The underside of a solar aeroplane's right outer wing panel needs a covering. Measure x aft from the leading edge at the panel's root and y outboard from that root.

- The panel is 2,680 mm long. Its chord tapers evenly from 1,280 to 885 mm, and its leading edge runs back to x = 30 at the tip. The section scales with the chord, but its rounded bends keep their radius. Ribs stand every 335 mm.
- A foam nose shell backs the covering over the front 4.75% of the chord.
- An aileron fills the rear from y = 338 to 2,342. A web ahead of it runs from x = 967 to x = 694 between those stations.
- The aileron's pushrod works below the surface. It needs a way 19 mm wide, from the web forward to x = 717, near y = 1,080.
- A hand tool must reach the servo linkage through an opening near (789, 1,148), closed in flight by a separate patch.
- Pressure is up to 60 N/m²; air to -70 °C.
- Two a year, as light as possible.

The section's flats scale along the panel, and the bends between them keep their radius. So the surface is made of planes and cylinders, and unrolls flat. One sheet of polyester film can cover the whole underside without a seam. At 0.06 mm it weighs about 85 g/m². It is laser-cut with its openings and laid warm over a form.

The front edge starts at 1.25% of the chord, 16 mm behind the leading edge at the root. It overlaps the nose shell by about 45 mm there, which gives a wide bond where the air would lift it first.

The aileron's bay is cut out along the web, so the film's free edge is glued to something stiff. From that edge a slot 19 mm wide and about 154 mm long runs forward for the pushrod, square to the hinge, so that it follows the rod's path.

The hand opening is 54 × 80 mm. Its corners are rounded to 5 mm, because a sharp corner in tight film starts a tear.

The slot's two front corners are rounded to 5 mm too, because nothing backs the film there. The slot ends at x = 712, 5 mm further forward than the pushrod needs, so it keeps its full width as far as x = 717. If it ended at 717, the rounding would narrow it there from 19 to 9 mm.

The model, in FreeCAD:

```python
"""Right outer lower film, built as the left one and mirrored at the end. X points forward from the leading edge at the panel's root and Z up, so the brief's x is negative here. Y points outboard, as the brief's y does, until the mirroring; in the result it points inboard, and the brief's y is negative too."""

import math
import FreeCAD as App
import Part
from FreeCAD import Vector

GLUE = 0.1
BLEND, BLEND_MOST = 0.42, 45  # share of its shorter side that rounds each corner of a wing section, and the longest such stretch
FILM = 0.06
RIB_T = 6
WING_FOIL = [(100, 0.12), (70, 7.2), (58, 8.85), (47, 9.9), (37, 10.4), (28, 10.2), (20, 9.4), (13.5, 8.1), (8, 6.4), (3.5, 4.3), (0, 1.5), (0, -0.9), (2.5, -2.3), (7, -3.15), (15, -3.4), (30, -2.75), (62, -1.1), (100, 0)]
WING_LOWER = (11.5, 17)
CHORD = 1280
OUTER_PITCH = 335
OUTER_BAYS = 8
END_CHORD = 885
END_NOSE = -30
OUTER_SPAN = OUTER_BAYS * OUTER_PITCH
FLAP_EDGE_T = 0.6
FLAP_NOSE_R = 6  # the bevelled nose: its radius about the hinge
FIXED_EDGE = FLAP_NOSE_R + 1
HORN = 50
LINK = 110
LINK_SLOT = (155, -9, 10)  # opening in the covering: how far ahead of the hinge, and from where to where along it
SLOT_CORNER = 5  # radius of that opening's front corners, which lie ahead of its full width
WING_HATCH, WING_HATCH_AT = (54, 80), (335, 70)  # opening at the servo
AILERON_CHORD = 255
AILERON_DRIVE_Z = 765
TOP_SLOPE, BOTTOM_SLOPE = (math.atan2(b[1] - a[1], a[0] - b[0]) for a, b in (WING_FOIL[:2], WING_FOIL[:-3:-1]))
EDGE_WAY = Vector(CHORD - END_CHORD + END_NOSE, OUTER_SPAN, 0).normalize()  # the outer panel's trailing edge
WEDGE_WAY = Vector(1, 0, math.tan((TOP_SLOPE + BOTTOM_SLOPE) / 2))
WEDGE_WAY = (WEDGE_WAY - EDGE_WAY * WEDGE_WAY.dot(EDGE_WAY)).normalize()
HINGE_START = Vector(-CHORD, 0, FLAP_EDGE_T) + WEDGE_WAY * AILERON_CHORD
AILERON_ON_OUTER = App.Placement(
    HINGE_START + EDGE_WAY * ((OUTER_PITCH - HINGE_START.y) / EDGE_WAY.y),
    App.Rotation(WEDGE_WAY, EDGE_WAY.cross(WEDGE_WAY), EDGE_WAY),
)
AILERON_WEDGE = (AILERON_CHORD, math.tan((TOP_SLOPE - BOTTOM_SLOPE) / 2) / EDGE_WAY.y)  # chord, and the slope of each side


def foil(shape, chord, nose, least, y):
    """A wing section: its corners, and how far the arc at each reaches along the sides. A tapered panel keeps the arcs of its least chord."""
    corners = [Vector(nose - chord * u / 100, y, chord * v / 100) for u, v in shape]
    sides = [(b - a).Length * least / chord for a, b in zip(corners, corners[1:])]
    return corners, [0, *(min(BLEND * p, BLEND * q, BLEND_MOST) for p, q in zip(sides, sides[1:])), 0]


def outer_section(y):
    return foil(WING_FOIL, CHORD + (END_CHORD - CHORD) * y / OUTER_SPAN, END_NOSE * y / OUTER_SPAN, END_CHORD, y)


def contour(section, start, stop, depth):
    """The ends of the straights of a section between two places, moved inward by depth."""
    corners, reach = section
    points = []
    for k in range(int(start), math.ceil(stop)):
        a, b = corners[k : k + 2]
        along = (b - a).normalize()
        inward = Vector(along.z, 0, -along.x) * depth
        points.append((a + (b - a) * (start - k) if k <= start else a + along * reach[k]) + inward)
        points.append((a + (b - a) * (stop - k) if k + 1 >= stop else b - along * reach[k + 1]) + inward)
    return points


def line(a, b):
    return Part.LineSegment(a, b).toShape()


def tangent_arc(a, b, tangent):
    """An arc from a to b that leaves a along the tangent."""
    length = (b - a).Length
    across = (b - a).normalize()
    way = Vector(tangent).normalize()
    cosine = way.dot(across)
    middle = (a + b) * 0.5 + (way - across * cosine) * (length / 2 / (1 + cosine))
    return Part.Arc(a, middle, b).toShape()


def trace(points):
    edges = []
    for k in range(0, len(points), 2):
        edges.append(line(points[k], points[k + 1]))
        if k + 2 < len(points):
            edges.append(tangent_arc(points[k + 1], points[k + 2], points[k + 1] - points[k]))
    return edges


def band(section, places, top, under):
    """A strip along a section, between two depths below its surface."""
    outer, inner = contour(section, *places, top), contour(section, *places, under)
    return Part.Wire(trace(outer) + [line(outer[-1], inner[-1])] + trace(inner[::-1]) + [line(inner[0], outer[0])])


def outline(points):
    """A prism through the covering, on a polygon in plan."""
    points = [Vector(p.x, p.y, -CHORD / 2) for p in points]
    return Part.Face(Part.makePolygon(points + points[:1])).extrude(Vector(0, 0, CHORD))


def upright_edges(shape):
    """The vertical edges of a prism, from the rearmost to the foremost."""
    return sorted((e for e in shape.Edges if e.BoundBox.ZLength > CHORD / 2), key=lambda e: e.CenterOfMass.x)


FILM_DEPTH = (-GLUE - FILM, -GLUE)


def hinge_point(x, y, z):
    """A point of the aileron's hinge frame, on the outer panel."""
    return AILERON_ON_OUTER.multVec(Vector(x, y, z))


def hinge_line(x, y, panel_y):
    """Where a line along the aileron's hinge crosses a station of the outer panel."""
    start = hinge_point(x, y, 0)
    return start + EDGE_WAY * ((panel_y - start.y) / EDGE_WAY.y)


def aileron_opening(side):
    y0, y1 = OUTER_PITCH + RIB_T / 2, OUTER_SPAN - OUTER_PITCH - RIB_T / 2
    half = side * AILERON_WEDGE[0] * AILERON_WEDGE[1]
    return outline([hinge_line(FIXED_EDGE, half, y0), hinge_line(FIXED_EDGE, half, y1), Vector(-2 * CHORD, y1, 0), Vector(-2 * CHORD, y0, 0)])


def wing_hatch_place():
    """Beside the aileron's servo: so far ahead of the trailing edge, and so far outboard of the pushrod."""
    y = hinge_point(LINK, 0, AILERON_DRIVE_Z).y + WING_HATCH_AT[1]
    corners = outer_section(y)[0]
    ahead = (corners[-2] - corners[-1]).normalize()
    up = ahead.cross(EDGE_WAY).normalize()
    return corners[-1] + ahead * WING_HATCH_AT[0] - up * (2 * GLUE + 1.5 * FILM)


def make_left_outer_lower_film():
    sheet = Part.makeLoft([band(outer_section(y), WING_LOWER, *FILM_DEPTH) for y in (0, OUTER_SPAN)], True, True)

    front = LINK_SLOT[0] + SLOT_CORNER
    slot = outline([hinge_point(x, HORN, AILERON_DRIVE_Z + z) for x, z in ((-10, LINK_SLOT[1]), (front, LINK_SLOT[1]), (front, LINK_SLOT[2]), (-10, LINK_SLOT[2]))])
    slot = slot.makeFillet(SLOT_CORNER, upright_edges(slot)[-2:])  # a sharp corner would start a tear

    place = wing_hatch_place()
    hatch = Part.makeBox(*WING_HATCH, CHORD, Vector(place.x - WING_HATCH[0] / 2, place.y - WING_HATCH[1] / 2, -CHORD / 2))
    hatch = hatch.makeFillet(5, upright_edges(hatch))

    return sheet.cut(aileron_opening(1)).cut(slot).cut(hatch)


part = make_left_outer_lower_film()

result = part.mirror(Vector(0, 0, 0), Vector(0, 1, 0))
Part.show(result)
```
